This is the sliding rod of a small screw ram that lifts an arm; 120 a year. Datum: the rod's lower end.

- Below: a bronze lead nut with an M12 × 1 spigot, 9 long, secured by a 1.5 mm spring pin across the spigot, 4.5 mm up and 5.8 mm off the axis.
- Inside: the 8 mm lead screw reaches up to 79.3 mm.
- Outside: a 16 mm plain bush guides the rod. With the ram shortest, the wiper's lip touches it at 89.3 mm. With the ram longest, the bush reaches down to 1.5 mm.
- Above: a 6 mm pin at 99 mm, in two flanged bushes 8 mm outside. The rod end is 12 mm wide between their flanges.
- Load: 360 N in work, 720 N at the motor's limit, mostly in compression.
- Dust reaches the upper end.

The rod must be hollow for the screw and, but for the spring pin's hole, round wherever bush and wiper touch it. I turn it from 6061 to 15.92 mm, and hard anodise it 30 µm thick against the dust that the wiper drags along. The layer adds 0.03 mm to the diameter, which gives the 15.95 mm drawn and leaves 0.05 mm of play in the bush. Thread, eye and the spring pin's hole are plugged meanwhile, since the layer would tighten them.

The bore is 9 mm and 83 mm deep, so the screw has 0.5 mm all round and 3.7 mm at its end. The bottom is threaded for the nut. The spring pin's hole starts on a small spot face, since a drill would wander on the round flank. At the top of the stroke the bush runs over both ends of this hole, and on the plain round their edges would shave the bronze. One side of the hole meets the flank at about 35°, and so thin an edge is hard to round evenly. I turn a waist round the rod there instead, 0.1 mm deep, which is twice the play in the bush, so the edges never touch it. With its sloping flanks the waist is 3.2 mm long. At the top of the stroke the bush, 12 mm long, still bears on 8.8 mm, on both sides of the waist.

At the top, two flats 12 mm apart form the eye. They start at 91 mm, so the wiper's lip never runs onto them. The rod ends 7 mm above the pin, with a 3 mm chamfer.

About 75 mm² is left at the eye and 70 mm² at the pin hole. With 720 N that is 10 MPa, so aluminium is enough and keeps the ram light.

The part in build123d (millimetres):

```python
"""Ram rod."""

from build123d import *

EDGE = 0.4  # lead-in on turned corners
PIN_BUSH = (6, 8, 6, 12)
NUT_OUT = [(19.9, 4), (12, 9)]
NUT_PIN = (1.5, 8)
NUT_PIN_AT = (5.8, 4.5)
NUT_PIN_SPOT = (2, 3.7)  # spot face on which the pin's drill starts: diameter, depth below the rod's crown
WAIST = (0.1, 2.2, 0.5)  # keeps the edges of the pin's hole off the bush: depth, length of its floor and of each flank
ROD_D, ROD_EYE, ROD_L, ROD_BORE, ROD_AF, ROD_FLATS, ROD_NOSE = 15.95, 99, 106, (9, 83), 12, 15, 3
UP, DOWN = (Align.CENTER, Align.CENTER, Align.MIN), (Align.CENTER, Align.CENTER, Align.MAX)


def face_at(origin, normal):
    return Plane(origin, z_dir=normal).location


def drill(d, depth):
    Cylinder(d / 2, depth, align=DOWN, mode=Mode.SUBTRACT)


def flats(across, z, height, size=40):
    """Two flats that face along y."""
    with Locations(*[(0, s * (across + size) / 2, z) for s in (-1, 1)]):
        Box(size, size, height, align=UP, mode=Mode.SUBTRACT)


ROD_SEAT, NUT_PITCH = NUT_OUT[1][1] + 2, 1  # the nut screws in on M12 x 1, and is then drilled through the rod's cross hole and pinned

with BuildPart() as rod:
    Cylinder(ROD_D / 2, ROD_L, align=UP)
    chamfer(rod.edges().group_by(Axis.Z)[0], EDGE)
    chamfer(rod.edges().group_by(Axis.Z)[-1], ROD_NOSE)
    depth, floor, flank = WAIST
    r, z, half = ROD_D / 2, NUT_PIN_AT[1], floor / 2
    with BuildSketch(Plane.XZ):  # the flanks run on past the rod's surface, for a clean cut
        Polygon((r - depth, z - half), (r + depth, z - half - 2 * flank), (r + depth, z + half + 2 * flank), (r - depth, z + half), align=None)
    revolve(axis=Axis.Z, mode=Mode.SUBTRACT)
    with Locations(face_at((0, 0, 0), (0, 0, -1))):
        drill(NUT_OUT[1][0], ROD_SEAT)
        drill(NUT_OUT[1][0] - NUT_PITCH, ROD_SEAT + 3 * NUT_PITCH)
        drill(*ROD_BORE)
    with Locations(face_at((NUT_PIN_AT[0], ROD_D / 2, NUT_PIN_AT[1]), (0, 1, 0))):
        drill(*NUT_PIN_SPOT)
        drill(NUT_PIN[0], ROD_D)
    flats(ROD_AF, ROD_L - ROD_FLATS, ROD_FLATS)
    with Locations(face_at((0, ROD_AF / 2, ROD_EYE), (0, 1, 0))):
        drill(PIN_BUSH[1], ROD_AF)

result = rod.part
```
